A cable loom, 9 mm thick, runs along a robot arm and swings in free loops at the joints. Between the loops it must be held off the arm so that it clears flanges and nuts. Design that support; two a year.

It stands on the flat side of a 35 mm square aluminium tube with a 1.5 mm wall. The loom's near side has to be 27.5 mm from that face. Two 2.9 mm tapping screws go into the tube, 20 mm apart, on a line across the loom. A common cable tie, up to 4.8 mm wide, holds the loom, and the crew must be able to replace it with the support in place. Assume a snagged loom pulls sideways with 20 N. Sharp edges would wear the braid.

The pull of 20 N acts at the loom's middle, 27.5 + 4.5 = 32 mm from the tube. That is only 0.64 N m, so almost any plastic would do. The tie's passage decides the process: a slot right through the column, just under its top. Sintered PA12 gives that in one piece with no tooling for two posts.

The column is 12 × 10 mm with rounded upright corners. The loom bends over the rim of its top, where a square edge would wear the braid, so the rim is rounded to 1 mm. At the foot the pull causes 640 / 200 = 3.2 MPa. The loom lies lengthwise on top. The slot beneath it is 5.5 mm wide and 2 mm high, and leaves a 2.5 mm bridge. Sintering holds about ±0.3 mm, so a 5 mm slot might come out at 4.7 mm, too narrow for a 4.8 mm tie; this one comes out at 5.2 mm or more. A new tie can then be threaded from either side.

The foot is 28 × 12 mm and 3 mm thick. Its two 3.4 mm holes lie outside the column, where a driver can reach the screws.

The model, in build123d:

```python
"""Tall loom post."""

import math
from build123d import *

CORNER = 3.5  # the foot's corners
CLEAR = {3: 3.4, 4: 4.5, 5: 5.5, 6: 6.6}
LOOM_Y, LOOM_FOOT_T, LOOM_SCREWS = 45, 3, [(0, -10), (0, 10)]  # LOOM_Y: from the tube's middle to the loom's near side
ARM_TUBE = 35
Z = Vector(0, 0, 1)


def outline(corners, radius=CORNER):
    """A face through corners (x, y) or (x, y, radius), rounded."""
    points = [Vector(*c[:2]) for c in corners]
    arcs = []
    for k, (corner, p) in enumerate(zip(corners, points)):
        r = corner[2] if len(corner) > 2 else radius
        a, b = (points[k - 1] - p).normalized(), (points[(k + 1) % len(points)] - p).normalized()
        half = math.radians(a.get_angle(b)) / 2
        arcs.append((p + a * r / math.tan(half), p + (a + b).normalized() * (r / math.sin(half) - r), p + b * r / math.tan(half)))
    edges = []
    for arc, following in zip(arcs, arcs[1:] + arcs[:1]):
        if (arc[0] - arc[2]).length > 1e-6:
            edges.append(Edge.make_three_point_arc(*arc))
        if (arc[2] - following[0]).length > 1e-6:
            edges.append(Edge.make_line(arc[2], following[0]))
    return Face(Wire(edges))


def span(x0, y0, x1, y1):
    return [(x0, y0), (x1, y0), (x1, y1), (x0, y1)]


def plate(corners, thickness, radius=CORNER, z=0, mode=Mode.ADD):
    extrude(Pos(0, 0, z) * outline(corners, radius), thickness, dir=Z, mode=mode)


def holes(d, points):
    with Locations(*points):
        Hole(d / 2)


high = LOOM_Y - ARM_TUBE / 2

with BuildPart() as post:
    plate(span(-6, -14, 6, 14), LOOM_FOOT_T)
    plate(span(-6, -5, 6, 5), high, 2)
    fillet(post.edges().group_by(Axis.Z)[-1], 1)  # the loom bends over this rim
    with Locations((0, 0, high - 3.5)):
        Box(5.5, 10, 2, mode=Mode.SUBTRACT)  # passes a 4.8 mm tie even when sintered 0.3 mm narrow
    holes(CLEAR[3], LOOM_SCREWS)

result = post.part
```
